A pipette stand is carried by this upright grip, with up to 60 N, in a gloved hand. Heights are from the shoulder of a 10 mm steel spindle, which ends in an M6 stud 12 mm long. The grip screws on and off by hand and must stop on the shoulder. At -10.2 mm it holds down a spring, 14 mm across and 11.6 mm inside, that pushes back with 16 N. The top of the turning head is at -26.7 mm, with a flange 20 mm across up to -25.2 mm; tolerances and heat together can raise it by 1.8 mm, and it must never touch. Saddles turn with the head round the grip: they start 15 mm from the axis, where they reach -23.6 mm, and rise to +1 mm at about 55 mm radius. A closing cap, 50.1 mm in bore with a 3.5 mm skirt, seats on the top at +87.8 mm. It is washed often, and 10,000 a year are made.

Plastic threads would wear with frequent washing, so the M6 thread is a bought brass insert, 12.7 mm long, set hot into a moulded ABS stem. It goes in from above down to its flange. Carrying then presses the flange onto the boss, with 60 N from the hand and 16 N from the spring, and does not pull the insert out. These 76 N on 17.6 mm² make 4.3 MPa. Its lower end stands 0.3 mm out of its hole, so brass meets the steel shoulder.

The stem is a tube with 2.2 mm walls, which draft takes to 1.9 mm at the foot and 2.5 mm at the web, cored from both ends. The cores meet at a 1.5 mm web that joins boss and wall, stiffened by four ribs. The boss reaches down over the spindle to press the spring.

The foot ends at -24.7 mm, 2 mm above the head, just over the 1.8 mm it can rise, and its 22 mm opening clears the flange. Outside, the grip is 26 to 29 mm thick, which leaves 1.9 mm to the saddles at the foot, and then flares to 50 mm, where fingers catch under it and the cap fits.

The part in OpenSCAD (millimetres):

```openscad
// Handle stem. Its boss presses the spring and slips over the spindle. The insert is melted in from above, down to its flange,
// and stands through the boss to land on the spindle's shoulder.
// The stem's heights are from its foot, 24.7 mm below that shoulder; those named Z_ are from the bench

$fn = 96;

WALL = 2.2;
DRAFT = 1.5;
RIB_DRAFT = 0.6;
CORE_DRAFT = 1.1;
ROOT_R = 0.6;
FIT = 0.1;
THRUST_WASHER = [10, 16, 1];
INSERT_D = 8;
INSERT_L = 12.7;
INSERT_HEAD = 1.3;
BENCH_GAP = 1;
NECK_H = 56.5;
PLATE_SEAT = 11;
COLUMN_H = 154;
SPINDLE_D = 10;
SPINDLE_L = 282;
GUIDE_R = SPINDLE_D / 2 + FIT;
FLANGE_T = 1.5;
SPRING_L = 14;
HUB_H = 55;
SEAM = 0.8;  // running gap over the column, wide enough for moulding tolerances
STEM_R = 13.1;
STEM_H = 112.5;
MOUTH_R = 25;
STEM_GAP = 2;  // over the hub, for the tolerances and the heat expansion of the mouldings below
STEM_BOSS_R = 7.5;
STEM_WEB = 1.5;
INSERT_PROUD = 0.3;
STEM_RIBS = 4;
STEM_RIB = 1.4;
STEM_RIB_H = 10;
CAP_SKIRT = 3.5;
TRUMPET = [[14.3, 78.5], [14.5, 85.5], [15.5, 92.5], [18.5, 99.5], [22, 105], [MOUTH_R, STEM_H - CAP_SKIRT]];
Z_SPINDLE = BENCH_GAP + PLATE_SEAT;
Z_COLUMN = BENCH_GAP + NECK_H;
Z_HUB = Z_COLUMN + COLUMN_H + SEAM + HUB_H;
Z_SPRING = Z_HUB + FLANGE_T + THRUST_WASHER[2];
Z_STEM = Z_HUB + STEM_GAP;
Z_SHOULDER = Z_SPINDLE + SPINDLE_L;

STEPS = 64;  // along the trumpet's curve
eps = 0.01;

// How far a drafted wall moves over its height.
function lean(height, angle = RIB_DRAFT) = height * tan(angle);

// The trumpet is a cubic spline through its points, with the chord lengths as its parameter.
function knot(i) = i == 0 ? 0 : knot(i - 1) + norm(TRUMPET[i] - TRUMPET[i - 1]);
last = len(TRUMPET) - 1;
knots = [for (i = [0:last]) knot(i)];

// Slope at point a of the cubic through four points.
function slope_term(a, j, k, l) =
    (TRUMPET[j] - TRUMPET[a]) / (knots[j] - knots[a])
    * (knots[a] - knots[k]) * (knots[a] - knots[l])
    / ((knots[j] - knots[k]) * (knots[j] - knots[l]));
function end_slope(a, b, c, d) = slope_term(a, b, c, d) + slope_term(a, c, b, d) + slope_term(a, d, b, c);

// Slopes at the inner points, relaxed until the curvature is continuous.
function relax(m, rounds) = rounds == 0 ? m : relax([
    for (i = [0:last])
        i == 0 || i == last ? m[i] :
        let (
            h0 = knots[i] - knots[i - 1],
            h1 = knots[i + 1] - knots[i],
            d0 = (TRUMPET[i] - TRUMPET[i - 1]) / h0,
            d1 = (TRUMPET[i + 1] - TRUMPET[i]) / h1
        )
        (3 * (h1 * d0 + h0 * d1) - h1 * m[i - 1] - h0 * m[i + 1]) / (2 * (h0 + h1))
], rounds - 1);
slopes = relax([
    for (i = [0:last])
        i == 0 ? end_slope(0, 1, 2, 3) :
        i == last ? end_slope(last, last - 1, last - 2, last - 3) : [0, 0]
], 40);

// Point at a distance to the left of the trumpet's curve, at parameter t.
function beside(t, distance) =
    let (
        i = max([for (k = [0:last - 1]) if (knots[k] <= t) k]),
        h = knots[i + 1] - knots[i],
        u = (t - knots[i]) / h,
        p0 = TRUMPET[i],
        p1 = TRUMPET[i + 1],
        m0 = slopes[i] * h,
        m1 = slopes[i + 1] * h,
        p = (1 + 2 * u) * pow(1 - u, 2) * p0 + u * pow(1 - u, 2) * m0
            + u * u * (3 - 2 * u) * p1 + u * u * (u - 1) * m1,
        v = 6 * u * (1 - u) * (p1 - p0) + (1 - u) * (1 - 3 * u) * m0 + u * (3 * u - 2) * m1
    )
    p + distance * [-v[1], v[0]] / norm(v);

// Points of the curve that runs at a distance to the left of the trumpet, over a part of its length.
function parallel(distance, part = 1) =
    [for (i = [0:STEPS * part]) beside(knots[last] * i / STEPS, distance)];

seat = Z_SPRING + SPRING_L - Z_STEM;
shoulder = Z_SHOULDER - Z_STEM;
outside = parallel(0);
inside = parallel(WALL, 15 / 16);
inside_end = inside[len(inside) - 1];
web = shoulder - STEM_WEB;
ceiling = shoulder + INSERT_PROUD;
top = shoulder + INSERT_L - INSERT_HEAD;
skirt = STEM_R - WALL + lean(shoulder);
socket = GUIDE_R + lean(shoulder - seat);

module body_section() {
    // rounds the roots of the web
    offset(r = -ROOT_R) offset(delta = ROOT_R)
        polygon(concat(
            [
                [0, seat],
                [STEM_BOSS_R, seat],
                [STEM_BOSS_R + lean(INSERT_L), web],
                [skirt - lean(web), web],
                [skirt, 0],
                [STEM_R, 0]
            ],
            outside,
            [
                [MOUTH_R - lean(CAP_SKIRT, DRAFT), STEM_H],
                [inside_end[0] + lean(CAP_SKIRT, DRAFT), STEM_H]
            ],
            [for (i = [len(inside) - 1:-1:0]) inside[i]],
            [
                [inside[0][0] - lean(inside[0][1] - shoulder, CORE_DRAFT), shoulder],
                [STEM_BOSS_R + lean(INSERT_L), shoulder],
                [STEM_BOSS_R, top],
                [0, top]
            ]
        ));
}

module bore_section() {
    insert_top = INSERT_D / 2 + lean(top - ceiling);
    polygon([
        [-1, seat - eps],
        [socket, seat - eps],
        [socket, seat],
        [GUIDE_R, ceiling],
        [INSERT_D / 2, ceiling],
        [insert_top, top],
        [insert_top, top + eps],
        [-1, top + eps]
    ]);
}

// ribs from the boss to the wall
module ribs() {
    length = STEM_R - STEM_BOSS_R;
    taper = 2 * lean(STEM_RIB_H);
    for (i = [0:STEM_RIBS - 1])
        rotate([0, 0, (i + 0.5) * 360 / STEM_RIBS])
            translate([(STEM_BOSS_R + STEM_R - WALL) / 2, 0, web + STEM_WEB / 2])
                linear_extrude(height = STEM_RIB_H, scale = [1 - taper / length, 1 - taper / STEM_RIB])
                    square([length, STEM_RIB], center = true);
}

union() {
    rotate_extrude()
        difference() {
            body_section();
            bore_section();
        }
    ribs();
}
```
